The magnets of a small outer-rotor motor need a ring behind them that closes their magnetic circuit and holds them. Datum: the rear end, z forwards.

Inside lie 28 magnets on a 46 mm circle, from z 0 to 15, each 4.2 mm wide, north and south in turn. Each puts about 1 T through its width. They are bonded in. From z 15 a light-alloy hub enters with a knurled seat of 46.08 mm, and its lip stands at z 17.6.

The finished rotor has to pass a 49 mm housing bore without touching. It passes on 1.88 N m and turns at up to 3,240 rpm. The air may be damp. Quantity: 2,000 a year.

The ring has to carry flux, so it is mild steel. Half of each magnet's flux turns to either side, so a wall of 1.2 mm sees 1 T × 2.1 / 1.2 = 1.75 T. That is near saturation, but a thicker wall would eat into the passage: at 48.4 mm outside, only 0.3 mm a side remains in the 49 mm bore.

It is turned from tube. Outside and bore are finished in one chucking, while the uncut tube still steadies the thin wall, and the ring is parted off last. That keeps the magnets concentric with the outside. Zinc protects it from damp.

The length is 17.6 mm: 15 mm over the magnets and 2.6 mm for the press on the hub, ending at its lip. A 0.3 mm chamfer inside the front end leads it over the knurl.

CAD program (OpenSCAD, mm):

```openscad
// Rotor yoke.

$fn = 180;

lead_in = 0.3;
edge_break = 0.15;
stator_d = 43;
air_gap = 0.3;
magnet_t = 1.2;
yoke_t = 1.2;
yoke_bore = stator_d + 2 * (air_gap + magnet_t);
rotor_d = yoke_bore + 2 * yoke_t;
hub_web_t = 1.4;
hub_lip_t = 0.8;
stack_z = 9;
web_z = 26;

web_top_z = web_z + hub_web_t;
yoke_h = web_top_z - hub_lip_t - stack_z;

module rotor_yoke_section() {
    polygon([
        [rotor_d / 2 - edge_break, 0],
        [rotor_d / 2, edge_break],
        [rotor_d / 2, yoke_h - edge_break],
        [rotor_d / 2 - edge_break, yoke_h],
        [yoke_bore / 2 + lead_in, yoke_h],
        [yoke_bore / 2, yoke_h - lead_in],
        [yoke_bore / 2, edge_break],
        [yoke_bore / 2 + edge_break, 0]
    ]);
}

module yoke() {
    rotate_extrude() rotor_yoke_section();
}

yoke();
```
